Four short columns lift the work holders of a press above its table, two under each holder, which makes 400 a year. M5 screws come up through the table and reach 11.5 mm into the column; others come down through the holder and reach up to 11.1 mm. Both pairs are 20 mm apart. A lid 40 mm deep hangs over its holder, its top 10 mm above the columns, and its skirt must stay clear of the table. The printing die, when raised, hangs 72 mm above the table, and it can move down 20 mm. It presses each column with about 147.5 N.

The height follows from die and lid. At 50 mm, the lid's top lies 60 mm above the table. The raised die then clears it by 12 mm and still has 8 mm of stroke in hand, and the skirt hangs 20 mm above the table.

A 50 mm length of 20 × 40 mm V-slot in 6063 suits the two screws at each end, because its core holes are 20 mm apart and run right through. They are tapped M5 to a depth of 14 mm from both ends, which leaves room beyond the screws' 11.5 mm. A milled block would need these holes drilled first.

The section has about 300 mm² of metal, so 147.5 N gives 0.5 MPa. The sawn ends are the seats for table and holder, so the cut must be square.

The part in CadQuery (millimetres):

```python
"""Riser."""

import cadquery as cq

CELL, CORE_HOLE, PROFILE_R = 20, 4.2, 0.5
SLOT_MOUTH, SLOT_NECK, SLOT_WIDE, SLOT_FLOOR = 9.2, 6.2, 11, 5.6
LIP, SLOT_DEPTH, SLOT_LINE = 1.8, 6.1, 0.3
VOID = [(6.1, 2.8), (2.7, 6.2), (2.7, 8.2)]  # a quarter of the hollow between two cells
RISER_H, CORE_TAP = 50, 14


def v_slot(cells, length):
    """V-slot extrusion, its cells in a row along x."""
    top = CELL / 2
    floor = top - SLOT_DEPTH
    flank = [(SLOT_LINE, floor), (SLOT_FLOOR / 2, floor), (SLOT_WIDE / 2, floor + (SLOT_WIDE - SLOT_FLOOR) / 2), (SLOT_WIDE / 2, top - LIP),
             (SLOT_NECK / 2, top - LIP), (SLOT_NECK / 2, top - (SLOT_MOUTH - SLOT_NECK) / 2), (SLOT_MOUTH / 2, top)]
    slot = [(0, floor - SLOT_LINE), *flank, *[(-x, y) for x, y in reversed(flank)]]
    upper = VOID + [(-x, y) for x, y in reversed(VOID)]
    middles = [(k - (cells - 1) / 2) * CELL for k in range(cells)]

    body = (
        cq.Workplane("XY")
        .box(cells * CELL, CELL, length, centered=(True, True, False))
        .edges("|Z")
        .fillet(PROFILE_R)
    )
    groove = cq.Workplane("XY").polyline(slot).close().extrude(length)
    places = [(x, turn) for x in middles for turn in (0, 180)] + [(middles[0], 90), (middles[-1], -90)]
    for x, turn in places:
        body = body.cut(groove.rotate((0, 0, 0), (0, 0, 1), turn).translate((x, 0, 0)))

    cores = cq.Workplane("XY").pushPoints([(x, 0) for x in middles]).circle(CORE_HOLE / 2).extrude(length)
    body = body.cut(cores)

    hollow = cq.Workplane("XY").polyline(upper + [(-x, -y) for x, y in upper]).close().extrude(length)
    for x in middles[:-1]:
        body = body.cut(hollow.translate((x + CELL / 2, 0, 0)))
    return body


riser = (
    v_slot(2, RISER_H)
    .faces("<Z").workplane(origin=(0, 0, 0))
    .rarray(CELL, CELL, 2, 1)
    .hole(5, CORE_TAP)
    .faces(">Z").workplane(origin=(0, 0, RISER_H))
    .rarray(CELL, CELL, 2, 1)
    .hole(5, CORE_TAP)
)

result = riser
```
